Top of a small drone motor's rotor. It joins the magnet can, the shaft and two propeller blades.

- Datum: motor axis, z up from the underside of the motor's pad.
- Can: 16.8 mm bore, 17.6 mm outside, top edge at z 11.4. Its magnets end at z 10.1.
- Shaft: 2.02 mm across at its top. It must stay in by itself.
- The upper bearing's inner ring, 3.1 mm outside, ends at z 9.9 and sets the rotor's height.
- The fixed windings reach z 10.6, out to radius 6.4.
- Blades: pivots 4.6 mm either side of the axis, hub seats at z 13.1, shoulder screws with 2.4 mm of M2 thread.
- Speed up to 10,000 rpm, where a 1.2 g blade pulls outward with about 47 N. Torque 17 N mm at peak.
- The windings need air. The rotor must run true.
- 2,000,000 a year.

Two million a year with windows and bosses calls for a die casting, in A380 aluminium. A casting alone is not true enough for 10,000 rpm, so the 16.78 mm spigot for the can and the bore for the shaft are turned in one chucking. The finished rotor is then balanced.

Straight sides on the windows and the hub would drag in the die. So the windows open upward by 2° a side, to 3.54 mm wide at the top, and the hub widens by 2° a side toward the disc, from 3.1 mm to 3.16 mm.

The top is a disc 2 mm thick, with its underside at z 10.7, just clear of the windings. Two curved windows, 3.4 mm wide at the underside, lie over the windings and let air through. Between them stays a bridge that carries both blades. Each blade's 47 N bears on 2 mm of thread diameter. The hole's lead-in and the screw's chamfered tip leave about 2 mm of the length to bear, so the mean is about 12 MPa. The blade pulls halfway up its 2.8 mm hub, 2.6 mm above the middle of that thread. If the thread alone resists the tipping, the pressure at its end reaches about 103 MPa, still below the 160 MPa or so at which A380 yields.

Low bosses, 0.4 mm high, lift the blade hubs off the disc and bring the thread to its full 2.4 mm. A 3.1 mm hub reaches down to the bearing's inner ring. It touches nothing else there, so it sets the height without rubbing.

CAD program (CadQuery, mm):

```python
"""Motor bell."""

import math

import cadquery as cq

TUBE_TOP = 9.9
SHAFT_D = 2
CAN_D = 17.6
CAN_BORE = 16.8
CAN_TOP = 11.4
BELL_Z = 10.7
BELL_TOP = 12.7
SPIGOT_D, SPIGOT_Z, BELL_HUB_D = CAN_BORE - 0.02, 10.15, 3.1
WINDOW_R, WINDOW_W, WINDOW_TOP_W, WINDOW_HALF = 5.6, 3.4, 3.54, 42  # they open upward by 2 degrees a side, to leave the die
BLADE_PIVOT = 4.6
BLADE_SEAT = BELL_TOP + 0.4
BLADE_BOSS_D = 4.6
# The hub widens by 2 degrees a side toward the disc, to leave the die
BELL_PROFILE = [(0, TUBE_TOP), (BELL_HUB_D / 2, TUBE_TOP), (BELL_HUB_D / 2 + 0.03, BELL_Z), (7.4, BELL_Z), (7.45, SPIGOT_Z), (SPIGOT_D / 2 - 0.2, SPIGOT_Z), (SPIGOT_D / 2, SPIGOT_Z + 0.2), (SPIGOT_D / 2, CAN_TOP),
                (CAN_D / 2, CAN_TOP), (CAN_D / 2, CAN_TOP + 0.5), (7.8, BELL_TOP), (0, BELL_TOP)]


def polar(radius, angle):
    a = math.radians(angle)
    return radius * math.cos(a), radius * math.sin(a)


def window_outline(middle, z, width):
    """An arc slot with round ends, centred on the angle middle."""
    start, end = middle - WINDOW_HALF, middle + WINDOW_HALF
    inner, outer = WINDOW_R - width / 2, WINDOW_R + width / 2

    def tip(angle, side):
        x, y = polar(WINDOW_R, angle)
        dx, dy = polar(width / 2, angle + side * 90)
        return x + dx, y + dy

    return (
        cq.Workplane("XY", origin=(0, 0, z))
        .moveTo(*polar(outer, start))
        .threePointArc(polar(outer, middle), polar(outer, end))
        .threePointArc(tip(end, 1), polar(inner, end))
        .threePointArc(polar(inner, middle), polar(inner, start))
        .threePointArc(tip(start, -1), polar(outer, start))
        .close()
        .val()
    )


def make_motor_bell():
    bell = cq.Workplane("XZ").polyline(BELL_PROFILE).close().revolve(360, (0, 0, 0), (0, 1, 0))
    for middle in (90, 270):
        outlines = [window_outline(middle, z, width) for z, width in ((BELL_Z, WINDOW_W), (BELL_TOP, WINDOW_TOP_W))]
        bell = bell.cut(cq.Workplane(obj=cq.Solid.makeLoft(outlines, True)))
    bosses = (
        cq.Workplane("XY", origin=(0, 0, BELL_TOP))
        .polarArray(BLADE_PIVOT, 0, 360, 2)
        .circle(BLADE_BOSS_D / 2)
        .extrude(BLADE_SEAT - BELL_TOP, taper=10)
    )
    return (
        bell.union(bosses)
        .copyWorkplane(cq.Workplane("XY", origin=(0, 0, BELL_TOP)))
        .hole(SHAFT_D)
        .copyWorkplane(cq.Workplane("XY", origin=(0, 0, BLADE_SEAT)))
        .polarArray(BLADE_PIVOT, 0, 360, 2)
        .cskHole(2, 2.4, 90)
    )


result = make_motor_bell()
```
